A robot's carriage runs under a walk-on deck and carries the robot above it. This part joins the two through a slot in the deck 32 mm wide. Below it is a flat carriage shoe 590 mm long; above it, 19.5 mm higher, a flat base plate. A twin piece does the same 846 mm away. The joint must hold a tilting moment of 49 kN m in any direction when the robot stops hard. Six cables also rise through this piece, side by side in a row 71 mm wide, the thickest 12 mm across; the row's middle lies 35 mm from the shoe's middle. Grease must pass from plate to shoe at two points, 190 mm either side of the middle. The maker needs 60 a year.

The slot sets the width: a 20 mm bar leaves 6 mm on each side. It is bright S355 square bar, 20 × 20 mm, sawn to 590 mm and ground to 19.5 mm high, so that the base plate lies flat on this piece and its twin.

Eight M12 screws pass through it from plate to shoe, at 115, 165, 215 and 275 mm either side of the middle. When the tilt acts along the track, the outermost of the sixteen in both pieces carry 49 kN m × 275 / 649,200 mm² = 21 kN. Two 10 mm dowels, reamed together with plate and shoe, fix the position.

The cables' duct is milled through: 84 × 15 mm with 5 mm corners. It leaves walls of only 2.5 mm, so it lies between the two inner screws, where no clamping force is needed. Two 4 mm holes carry the grease.

The part in CadQuery (millimetres):

```python
"""Duct web. x runs along the bar from its middle; y = 0 lies halfway to the twin piece, and z = 0 is the shoe's top."""

import cadquery as cq

CLEAR = {3: 3.4, 4: 4.5, 5: 5.5, 6: 6.6, 8: 9, 10: 11, 12: 13.5, 14: 15.5, 16: 17.5, 20: 22, 24: 26}

SOLE_Z = 85
SOLE_T = 25
SOLE_TOP = SOLE_Z + SOLE_T
RAIL_BEAM_H = 120
BEDDING_T = 4  # resin under the rails on which the carriage runs
RAIL_Z = SOLE_TOP + RAIL_BEAM_H + BEDDING_T
BLOCK_H = 70
BLOCK_X = 190
SHOE_L = 590
SHOE_T = 34
SHOE_OUT = 433
SHOE_Z = RAIL_Z + BLOCK_H
SADDLE_Z = 357.5
WEB_W, WEB_H = 20, SADDLE_Z - SHOE_Z - SHOE_T  # this bar and its twin pass the deck's slots, clamped between the shoes and the base plate, here called the saddle
WEB_Y = SHOE_OUT - WEB_W / 2
WEB_SCREWS = [(s * x, WEB_Y) for s in (-1, 1) for x in (115, 165, 215, 275)]
WEB_DOWELS = [(s * 245, WEB_Y) for s in (-1, 1)]
WAY_X = -35
WAY_W = 84
WAY_T = 15
GREASE_WAY = 4

duct = (
    cq.Workplane("XY")
    .center(WAY_X, WEB_Y)
    .rect(WAY_W, WAY_T)
    .extrude(WEB_H)
    .edges("|Z")
    .fillet(5)
)

result = (
    cq.Workplane("XY")
    .center(0, WEB_Y)
    .rect(SHOE_L, WEB_W)
    .extrude(WEB_H)
    .faces(">Z")
    .workplane(origin=(0, 0, 0))
    .pushPoints(WEB_SCREWS)
    .hole(CLEAR[12])
    .pushPoints(WEB_DOWELS)
    .hole(10)
    .pushPoints([(-BLOCK_X, WEB_Y), (BLOCK_X, WEB_Y)])
    .hole(GREASE_WAY)
    .cut(duct)
)
```
